- Job: keeps a 9.5 kg battery from sliding lengthwise in the steel tub of a small delivery robot. One stands at each end of the pack.
- Datum: tub floor, under the middle of the pack.
- Tub: 178 mm wide inside, 3 mm sheet, inside bend radius 3 mm between floor and walls.
- Pack: 195 mm long, on a 3 mm rubber pad. Its ends are at ±97.5 mm and need about 1 mm of play.
- Plugs stick out of one end of the pack from 56 mm above the floor upward and must stay free.
- Load: 35 N lengthwise (an emergency stop of the empty robot at up to 3.7 m/s²).
- Indoors, dry.
- 400 a year.

A flat plate across the tub is enough, so this is one laser-cut blank of 3 mm S235, the tub's own material and gauge. It welds in without a bend and is coated with the frame.

It is 177.6 mm wide, which leaves 0.2 mm a side to drop it between the walls before welding. The lower corners are cut off by 5 mm, because square ones would ride up on the tub's 3 mm bend radius and hold the plate off the floor.

The height is 38 mm. The pack starts 3 mm up on its pad, so 35 mm of its end face is covered, and the plate ends 18 mm below the lowest plug. At 35 N, strength doesn't decide the gauge. The plate is symmetric, so the same piece serves both ends.

The model, in build123d:

```python
"""Battery stop. Origin on the tub floor, in the middle of the plate's width and thickness; the two stand at x = -100 and +100 from the middle of the pack."""

from build123d import *

PLATE = 3
TUB_Y = 92


def profile(plane, corners):
    """A sketch through corners (u, v) or (u, v, fillet radius)."""
    area = sum(a[0] * b[1] - b[0] * a[1] for a, b in zip(corners, corners[1:] + corners[:1]))
    with BuildSketch(plane) as outline:
        Polygon(*[c[:2] for c in corners[::1 if area > 0 else -1]], align=None)
        for u, v, radius in (c for c in corners if len(c) == 3):
            fillet(outline.vertices().sort_by_distance((u, v, 0))[0], radius)
    return outline.sketch


half, high = TUB_Y - PLATE - 0.2, 38
with BuildPart() as stop:
    extrude(profile(Plane.YZ, [(5 - half, 0), (half - 5, 0), (half, 5), (half, high), (-half, high), (-half, 5)]), amount=PLATE / 2, both=True)

result = stop.part
```
